- Needed: 1,500 a year, one for each servo motor.
- It closes the opening behind the motor's angle sensor and comes off for service.
- Datum: the motor axis in the joint face.
- Joint face: 76 mm square, its corners turned to 95 mm across.
- Four M3 countersunk screws on an 84 mm circle, at 45°, into threads in the housing.
- An O-ring with 1.5 mm cord lies in the housing's groove, 65 to 69.2 mm across and 1.15 deep. The cover must press it evenly.
- The shaft's tail turns at 6,000 rpm, 1.5 mm inside the joint face, so nothing may stand inward.
- Up to 20 mm is free behind the joint.
- Hosed and knocked; nothing should catch on a sleeve.

A flat plate does all of this, since the groove is in the housing and the inside must stay clear of the shaft. I laser cut it from 5052-H32 and drill and countersink the four holes in a jig. No die has to be paid for.

The outline follows the joint face, 76 mm square with 95 mm corners, so there is no ledge to catch dirt.

Thickness is set by the screws. A 6.8 mm countersink over a 3.4 mm hole is 1.7 deep. In 3 mm plate that leaves 1.3 mm under the head; in 2 mm it would leave 0.3. The heads finish flush. Paint protects the outside, and the sealing face stays bare.

The part in CadQuery (millimetres):

```python
"""Rear cover."""

import cadquery as cq

BODY = 76
BODY_CORNERS_D = 95
M3_HOLE_D = 3.4
COVER_T = 3
COVER_CIRCLE = 84
COUNTERSINK_D = 6.8


def clipped_square(side, corners_d, height):
    """A square whose corners are turned off."""
    turned = cq.Workplane("XY").circle(corners_d / 2).extrude(height)
    return cq.Workplane("XY").rect(side, side).extrude(height).intersect(turned)


result = (
    clipped_square(BODY, BODY_CORNERS_D, COVER_T)
    .copyWorkplane(cq.Workplane("XY", origin=(0, 0, COVER_T)))
    .polarArray(COVER_CIRCLE / 2, 45, 360, 4)
    .cskHole(M3_HOLE_D, COUNTERSINK_D, 90)
)
```
